Please design the piston for one channel of our twelve-channel pipette. It slides, greased, through a fixed rubber seal, and 11.4 mm of travel has to move 20 µL of air.

Measure down from the seat where it hangs in the moving bar, at the start of the stroke. The seat is the floor of a channel, with a 1.6 mm slot for the shank. The channel's back wall is 2.1 mm behind the axis, and a spring finger presses down from 1 mm above the seat.

The seal's lip is 1.32 mm across when relaxed and lies 23.0 to 23.25 mm down. Below it is a bore that narrows from 2.1 to 1.76 mm at 40.5 mm, and more quickly after that. The bar moves 14 mm down, and stops let it run 1 mm further at either end. The piston must never leave the lip.

Drag is 0.33 N. Labs clean it with ethanol. With twelve in each pipette, that's 60,000 a year.

Volume is area times travel, so 20 µL in 11.4 mm needs 1.75 mm². A 1.5 mm piston has 1.77 mm² and sweeps 20.1 µL. It also spreads the seal's lip by 0.09 mm a side.

The shank is 25.5 mm long. At the upper stop the lip touches it 24.25 mm from the seat, and the full diameter runs to 25 mm, so 0.75 mm is left. At the lower stop the end reaches 40.5 mm, just where the bore begins to narrow quickly. The end is bevelled over 0.5 mm to open the lip without cutting it.

At 60,000 a year I head it from wire rather than turn it. The head, 3.2 mm across, is wide enough to hang over the 1.6 mm slot, and 1 mm high to meet the spring finger. It takes about 4.4 mm of wire, three diameters, so it is formed in two blows. The shank is then ground centreless and polished, because a drawn surface would wear the lip and leak. Stainless 316 stands the damp air and the cleaning.

CAD program (FreeCAD, mm):

```python
"""Piston."""

import FreeCAD as App
import Part
from FreeCAD import Vector

PISTON_D, PISTON_L, PISTON_HEAD_D, PISTON_HEAD_H = 1.5, 25.5, 3.2, 1

r, head = PISTON_D / 2, PISTON_HEAD_D / 2
tip = Part.makeCone(r - 0.25, r, 0.5, Vector(0, 0, -PISTON_L))
rod = Part.makeCylinder(r, PISTON_L - 0.5, Vector(0, 0, 0.5 - PISTON_L))
piston = Part.makeCylinder(head, PISTON_HEAD_H)
top_edges = [e for e in piston.Edges
             if isinstance(e.Curve, Part.Circle) and e.CenterOfMass.z > PISTON_HEAD_H - 0.001]
piston = piston.makeFillet(0.3, top_edges)
piston = piston.multiFuse([rod, tip]).removeSplitter()

result = piston
Part.show(result)
```
